One rectangular steel tube slides 760 mm inside another, and seven equal pads guide it. The gap is 9 mm all round, of which a 0.8 mm shim takes part. The inner tube is 100 × 120 mm outside with 16 mm corner radii, so its flats are 68 and 88 mm wide. Each pad is held against sliding by two 10 mm pegs, 36 mm apart along the pad's longer way, which stand up to 7 mm from the tube's face. The worst pad presses with 17 kN, and the pads must also resist the inner tube's twisting. The tubes are painted, work in rain and get little grease. 1,400 pads are needed a year.

Sliding on paint with little grease calls for a plastic that runs dry and takes up hardly any water: acetal. It comes as sheet, and a flat pad can be laser cut from it without a mould.

One size has to fit both flats. At 66 × 80 mm, the pad lies with 66 mm across the 68 mm flat, or with 80 mm across the 88 mm flat. Nearly full width gives the longest lever against twist, and the pad stays off the corner radii. Less its two holes, it has 5,100 mm² of face, so 17 kN gives 3.3 MPa.

The 8 mm thickness and the shim leave 0.2 mm of play. The pegs end at least 1.8 mm under the running face, which is the wear allowance before steel touches steel. Holes of 10.5 mm let the pad drop over both pegs, and the corners are rounded to 4 mm.

The model, in build123d:

```python
"""Wear pad."""

from build123d import *

PAD = (66, 80, 8)
PAD_PEG = 10
PAD_PEGS = ((0, -18), (0, 18))


def outline(*points):
    """A polygon; a third number rounds that corner."""
    face = Face(Wire.make_polygon([p[:2] for p in points]))
    for x, y, radius in (p for p in points if len(p) == 3):
        face = face.fillet_2d(radius, [face.vertices().sort_by_distance((x, y, 0))[0]])
    return face if face.normal_at().Z > 0 else -face


def rectangle(x0, x1, y0, y1, radius=0):
    return outline(*[(x, y, radius) if radius else (x, y) for x, y in ((x0, y0), (x1, y0), (x1, y1), (x0, y1))])


def window(size, at=(0, 0), grow=0):
    w, h, radius = size
    return Pos(*at) * rectangle(-w / 2 - grow, w / 2 + grow, -h / 2 - grow, h / 2 + grow, radius + grow)


def holes(diameter, *places, depth=None):
    with Locations(*places):
        Hole(diameter / 2, depth)


thickness = PAD[2]

# Nearly as wide as the flat of the inner tube, so that it resists the tube's twisting; two pegs keep it from sliding
with BuildPart() as part:
    extrude(window((*PAD[:2], 4)), thickness)
    holes(PAD_PEG + 0.5, *PAD_PEGS)

result = part.part
```
